The axle of a lift's top pulley can be drawn up and down by 3 mm to tension the belt. I need the part that then locks its front end to the head.

Datum: the axle's centre on the head's front face.
- The axle, 23.9 in diameter, stands 10 out of the face and has an M8 thread in its end, 13 deep.
- The face has M5 threads, 10 deep, at 26 above, below, left and right. It is 140 wide and reaches 46 up and 52 down.
- The belt pulls down with up to 2,400 N, 53 behind the face. Two tension screws hold the axle up, on average 26.5 behind it. The front end therefore pushes up with about 2,000 N.

In front there is free room. 120 a year.

Taking moments about the tension screws gives the front end's push: 2,400 × 26.5 / 31.5 = 2,020 N, with the part gripping 5 mm in front of the face. It must hold that at any height within ±3 mm, so it clamps by friction. Four M5 screws at about 6 kN each, with friction of 0.15, hold 3,600 N, but only with washers under their heads.

Their holes are upright slots, 5.5 wide with 3 mm of travel each way. The flange is 72 across and 8 thick, so the screw heads stay on it at both ends of travel and clear the 32 mm boss by 2.7 mm or more. Straight on a slot, though, an 8.5 mm head bears on only 13.5 mm² at mid-travel. That makes 440 N/mm², where 6061-T6 may yield from 240, so the heads would sink in and the clamp would slacken. Each screw therefore gets a steel washer, 10 across and 1 thick: it bears on 27 mm², at 220 N/mm², and still clears the boss by 2 mm. Through washer and flange, an M5 × 16 screw enters the face by 7 mm.

A socket 24 wide and 10 deep takes the axle's end. The boss stands 30 high, so an M8 × 30 screw through it enters the axle by 10 mm.

It is turned from 6061 in two chuckings, and then the slots are milled.

CAD program (FreeCAD, mm):

```python
"""Idler flange."""

import math
import FreeCAD as App
import Part
from FreeCAD import Vector

CLEAR = {3: 3.4, 4: 4.5, 5: 5.5, 6: 6.6, 8: 9}
AXLE_D = 24
TENSION = 3
IDLER_FLANGE_T = 8
IDLER_PCD = 52


def polar(r, angle):
    return (r * math.cos(math.radians(angle)), r * math.sin(math.radians(angle)))


def circle_of(d, count=4, start=45):
    return [polar(d / 2, start + 360 * k / count) for k in range(count)]


def broken(corners, size=0.5):
    """A turned section (r, z), anticlockwise, with a lead-in chamfer on each outside corner."""
    out = []
    for a, b, c in zip(corners[-1:] + corners[:-1], corners, corners[1:] + corners[:1]):
        u, v = Vector(*b) - Vector(*a), Vector(*c) - Vector(*b)
        shortest = min(u.Length, v.Length)
        u.normalize()
        v.normalize()
        if b[0] and shortest > 2 * size and u.cross(v).z > 0.9:
            out += [(round(p.x, 3), round(p.y, 3)) for p in (Vector(*b) - u * size, Vector(*b) + v * size)]
        else:
            out.append(b)
    return out


IDLER_BOSS = 30
IDLER_FLANGE_SECTION = broken([(AXLE_D / 2, 0), (36, 0), (36, IDLER_FLANGE_T), (16, IDLER_FLANGE_T), (16, IDLER_BOSS), (4.5, IDLER_BOSS), (4.5, 10), (AXLE_D / 2, 10)])


def turned(section):
    points = [Vector(r, 0, z) for r, z in section]
    face = Part.Face(Part.makePolygon(points + points[:1]))
    return face.revolve(Vector(0, 0, 0), Vector(0, 0, 1), 360)


def tension_slots():
    """Each screw in them has a steel washer, 10 x 1, under its head."""
    r = CLEAR[5] / 2
    slots = []
    for x, y in circle_of(IDLER_PCD, 4, 0):
        top, bottom = y + TENSION, y - TENSION
        edges = [
            Part.Arc(Vector(x + r, top, 0), Vector(x, top + r, 0), Vector(x - r, top, 0)).toShape(),
            Part.LineSegment(Vector(x - r, top, 0), Vector(x - r, bottom, 0)).toShape(),
            Part.Arc(Vector(x - r, bottom, 0), Vector(x, bottom - r, 0), Vector(x + r, bottom, 0)).toShape(),
            Part.LineSegment(Vector(x + r, bottom, 0), Vector(x + r, top, 0)).toShape(),
        ]
        slots.append(Part.Face(Part.Wire(edges)))
    return slots


def make_idler_flange():
    part = turned(IDLER_FLANGE_SECTION)
    return part.cut([slot.extrude(Vector(0, 0, IDLER_FLANGE_T)) for slot in tension_slots()])


result = make_idler_flange()
Part.show(result)
```
